- Carries two drone motors back to back at the end of an arm, and closes the arm's tube.
- Datum: the rotor axis, crossing the tube's axis; x runs outward.
- Tube: carbon, 45 mm outside, ending at x = 30, with a 4.1 mm cross hole at x = -34 and an 18 mm one at x = 0, both parallel to the rotor axis.
- Motor faces: 28 mm above and below the tube's axis. Four M5 screws each at x = ±12, y = ±27. The upper motor has a 24 mm centring spigot; the lower one stands on a 36 mm riser with a plain 24 mm bore, 5.4 mm screw holes and no spigot.
- A 13 mm way for a hose must stay open along the rotor axis.
- Guards screw on from both sides with M3 at (-46, ±57) and (78, 0), 8 mm from the tube's axis.
- Room: x = -60 to 97.
- Lift 335 N; if one motor stops, 23 N m about the rotor axis.
- 120,000 a year, washed daily.

Two motor faces, three guard points and a tube socket in one piece, 120,000 times a year: that is a die casting, in A380.

The body is a closed sleeve, 51 mm outside, round a 45.1 mm bore. The 3 mm wall is enough, because the socket is 75 mm long: 23 N m becomes a couple of about 460 N on its ends. The bore is cored with draft and then bored, since the tube is bonded in and needs an even gap. An M4 screw at x = -34 goes through the tube's cross hole and fixes its angle.

Bosses rise from the sleeve to both motor faces, so each motor's pull goes straight into the sleeve. The M5 threads are 12 mm deep, more than twice their diameter. One 24.03 mm bore runs through from face to face. It centres the upper motor and, with the tube's 18 mm hole, leaves the hose its way. The lower motor's riser has no spigot: its 5.4 mm holes on M5 screws let it sit up to 0.2 mm off that line, which two separate rotors and the hose can bear.

Thin webs, 4.6 mm thick, reach out to the guard lugs.

The part in build123d (millimetres):

```python
"""Motor base. Caps the tube."""

import math
from build123d import *

TUBE_D = 45
TUBE_BORE = 41
TUBE_PAST = 30
BOND = 0.1  # play in a bonded seat, on the diameter
PIN_BOSS = 28  # a screw through this boss pins the carbon tube
BASE_D, BASE_FROM, BASE_END, BASE_H, BASE_PIN, PILOT_D = 51, -45, 35, 28, -34, 24
MOTOR_SCREWS = [(x, y) for x in (-12, 12) for y in (-27, 27)]
GUARD_SCREWS = [(-46, -57), (-46, 57), (78, 0)]
GUARD_LUG = 8
SIDES = (1, -1)
X = Vector(1, 0, 0)
Z = Vector(0, 0, 1)
CUT = Mode.SUBTRACT
PITCH = {3: 0.5, 4: 0.7, 5: 0.8, 6: 1, 8: 1.25, 10: 1.5}


def tan(degrees):
    return math.tan(math.radians(degrees))


def outline(points, radius=0):
    """A flat face through points, with rounded corners."""
    face = Face(Wire.make_polygon([(x, y, 0) for x, y in points]))
    face = face if face.normal_at().Z > 0 else Face(Wire.make_polygon([(x, y, 0) for x, y in reversed(points)]))
    return face.fillet_2d(radius, face.vertices()) if radius else face


def belt(*discs):
    """The flat face that a belt round these discs (x, y, radius), listed anticlockwise, would enclose."""
    runs = []
    for (x0, y0, r0), (x1, y1, r1) in zip(discs, discs[1:] + discs[:1]):
        turn = math.atan2(y1 - y0, x1 - x0) - math.acos((r0 - r1) / math.hypot(x1 - x0, y1 - y0))
        out = Vector(math.cos(turn), math.sin(turn))
        runs.append((Vector(x0, y0) + out * r0, Vector(x1, y1) + out * r1))
    edges = []
    for (a, b), (c, _) in zip(runs, runs[1:] + runs[:1]):
        edges += [Edge.make_line(a, b), Edge.make_tangent_arc(b, (b - a).normalized(), c)]
    return Face(Wire(edges))


def pad(face, start, end, draft=0, mode=Mode.ADD, plane=Plane.XY):
    """Extrudes a flat face from one height on the plane to another; with draft it narrows on the way."""
    with BuildSketch(plane.offset(start)) as sketch:
        add(face)
    extrude(sketch.sketch, amount=end - start, taper=draft, mode=mode)


def post(at, along, d, length, draft=0, mode=Mode.ADD):
    """A round boss or hole, d across where it starts; with draft it narrows on the way."""
    plane = Plane(Vector(at), z_dir=Vector(along))
    add(Solid.make_cone(d / 2, d / 2 - length * tan(draft), length, plane) if draft else Solid.make_cylinder(d / 2, length, plane), mode=mode)


def spun(profile, mode=Mode.ADD, plane=Plane.XY):
    """Revolves a profile of (radius, height) about the plane's normal."""
    with BuildSketch(Plane(plane.origin, x_dir=plane.x_dir, z_dir=-plane.y_dir)) as sketch:
        add(outline(profile))
    revolve(sketch.sketch, Axis(plane.origin, plane.z_dir), mode=mode)


def hole(at, along, d, depth, **more):
    """One line of a drilling plan; more: tap and tap_depth, or ream."""
    return {"at": tuple(Vector(at)), "along": tuple(Vector(along).normalized()), "d": d, "depth": depth, **more}


def tapped(at, along, size, length, past=3):
    return hole(at, along, round(size - PITCH[size], 1), length + past, tap=size, tap_depth=length)


def drill(plan):
    """Cuts the holes of a drilling plan, each ending in the drill's point."""
    for h in plan:
        d, plane = h.get("ream", h["d"]), Plane(Vector(h["at"]), z_dir=Vector(h["along"]))
        mouth = [(h["tap"] / 2, 0), (h["tap"] / 2, h["tap_depth"]), (d / 2, h["tap_depth"])] if "tap" in h else [(d / 2, 0)]
        spun([(0, 0), *mouth, (d / 2, h["depth"]), (0, h["depth"] + 0.3 * d)], CUT, plane)


def sleeve_bore(mouth, bottom, y, cast):
    """The seat of the carbon tube: cored with draft, then bored."""
    way = math.copysign(1, bottom - mouth)
    post((mouth, y, 0), X * way, TUBE_D - 0.5 if cast else TUBE_D + BOND, abs(bottom - mouth), 0.8 if cast else 0, CUT)
    if not cast:
        post((mouth, y, 0), X * way, TUBE_D + BOND + 1.2, 0.7, 45, CUT)


def motor_base_holes():
    plan = [tapped((x, y, k * BASE_H), -Z * k, 5, 12) for x, y in MOTOR_SCREWS for k in SIDES]
    plan += [tapped((x, y, GUARD_LUG), -Z, 3, 2 * GUARD_LUG + 1.5, 1) for x, y in GUARD_SCREWS]
    return plan + [hole((0, 0, BASE_H), -Z, PILOT_D - 0.5, 2 * BASE_H + 2, ream=PILOT_D + 0.03), tapped((BASE_PIN, 0, -PIN_BOSS), Z, 4, 8, 1)]


cast = False

r = BASE_D / 2
with BuildPart() as base:
    spun([(0, BASE_FROM), (r, BASE_FROM), (r, BASE_END - 2), (r - 2, BASE_END), (0, BASE_END + 1)], plane=Plane.YZ)
    post((BASE_PIN, 0, 0), -Z, 11, PIN_BOSS, 2)
    for k in SIDES:
        post((0, 0, 0), Z * k, PILOT_D + 8, BASE_H, 1.2)
        for x, y in MOTOR_SCREWS:
            post((x, y, 0), Z * k, 11, BASE_H, 1.2)
        for x, y in GUARD_SCREWS:
            post((x, y, 0), Z * k, 8, GUARD_LUG, 2)
    for x, y in GUARD_SCREWS:
        pad(belt((x, y, 3), (-28 if y else BASE_END - 6, math.copysign(12, y) if y else 0, 13)), -2.3, 2.3)
    for x, y in MOTOR_SCREWS:
        for k in SIDES:
            post((x, y, k * BASE_H), -Z * k, 4, BASE_H, 1, CUT)
    sleeve_bore(BASE_FROM, TUBE_PAST, 0, cast)
    post((TUBE_PAST, 0, 0), X, TUBE_BORE, 2, 10, CUT)
    if not cast:
        drill(motor_base_holes())

result = base.part
```
